Three disc magazines stand side by side in a robot, each formed by four loose-topped posts that need tying together. The discs, 180 mm across, are dropped in by hand from above. With the origin at the middle stack's centre, x across and y forward, the stacks are at x = -190, 0 and 190. Their posts are 20 mm square and stand at ±72 in x and ±80 in y from each centre, all ending at one height with an M5 thread in the top.

Two upright rods of 12 mm also pass through, at (102, 110) and (200, 110), on their way to a hoop above. The load is the sway of the posts when the robot brakes or is struck. This is the highest large part of the robot, so weight counts. One robot is built a year.

All twelve posts end at one height, so a flat sheet can tie them and keep their spacing. I choose 5052-H32 aluminium, 2 mm thick and laser-cut. In its own plane such a sheet is stiff, and that is the direction in which the posts sway.

Three openings of 182 mm let a disc through with 1 mm all round. At a pitch of 190 mm they leave 8 mm of metal between them at the narrowest place. Twelve 5.5 mm holes take the posts' screws, and two of 12.3 mm let the rods pass.

The outline is 584 x 224 mm with rounded corners. It leaves 11 mm beside and behind the openings and reaches further forward, to y = 122, to enclose the rods. The openings remove 78,000 of 131,000 mm², so the plate weighs about 0.28 kg.

The model, in CadQuery:

```python
"""Top plate. The middle stack at the origin; the discs are loaded through it."""

import cadquery as cq

SIDES = (-1, 1)


def corners(x, y):
    return [(a * x, b * y) for a in SIDES for b in SIDES]


CLEAR = {2.9: 3.4, 3: 3.4, 4: 4.5, 5: 5.5, 6: 6.6, 6.35: 6.8}
SHEET = 2
P = 20
STACK_X, STACK_Y = 190, 50
GUIDE_X, GUIDE_Y = 72, 80  # the four posts round a stack
TOP_SIZE, TOP_BACK, LOADING_D = (584, 224), 102, 182
BAR_SPACER_L = 10
CAMERA_BAR_Y = STACK_Y + GUIDE_Y + P + BAR_SPACER_L
HOOP_X = 151
HOOP_LEGS = 98
ROD_D = 12
ROD_X = [HOOP_X + side * HOOP_LEGS / 2 for side in SIDES]

GUIDES = [(centre + x, y) for centre in (-STACK_X, 0, STACK_X) for x, y in corners(GUIDE_X, GUIDE_Y)]

result = (
    cq.Workplane("XY")
    .center(0, TOP_SIZE[1] / 2 - TOP_BACK)
    .rect(*TOP_SIZE)
    .extrude(SHEET)
    .edges("|Z")
    .fillet(12)
    .faces(">Z")
    .workplane(origin=(0, 0, 0))
    .pushPoints([(centre, 0) for centre in (-STACK_X, 0, STACK_X)])
    .hole(LOADING_D)
    .pushPoints(GUIDES)
    .hole(CLEAR[5])
    .pushPoints([(x, CAMERA_BAR_Y - STACK_Y) for x in ROD_X])
    .hole(ROD_D + 0.3)
)
```
